Please design the piece that closes the top of each gantry post and carries the roof. The post is square steel tube, 120 mm outside with a 3 mm wall and 6 mm outer corners. An aluminium roof beam, 90 mm wide, lies across the top, centred on the post. Two M8 bolts come down through the beam, 22.5 mm either side of the post's centre, and reach 9.5 mm below the beam's underside. They must be tightened from above, since nobody can reach into the tube. Each post carries about 130 N of roof and a quarter of a 100 N sideways push. The stand is steel, painted, and used indoors. Nothing may stick out past the post's faces. We need four a year.

The bolts come down 22.5 mm from the centre, over the tube's open middle, so the cap itself has to hold their threads. I make it of 10 mm S235 plate, tapped M8 right through. That gives eight turns of thread and takes the full 9.5 mm of bolt. The load of 130 N is small, and the thread sets the thickness.

The outline repeats the tube: 120 mm square with 6 mm corners. It is laser-cut, then drilled and tapped. S235 welds straight to the post, and the weld round the edge is ground flush so that nothing stands out. The cap is painted with the rest of the stand.

The part in CadQuery (millimetres):

```python
"""Post cap."""

import cadquery as cq

POST = 120
POST_R = 6
PLATE = 10
BEAM = 45

result = (
    cq.Workplane("XY")
    .rect(POST, POST)
    .extrude(PLATE)
    .edges("|Z")
    .fillet(POST_R)
    .faces(">Z")
    .workplane(origin=(0, 0, PLATE))
    .pushPoints([(x * BEAM / 2, 0) for x in (-1, 1)])
    .hole(8)
)
```
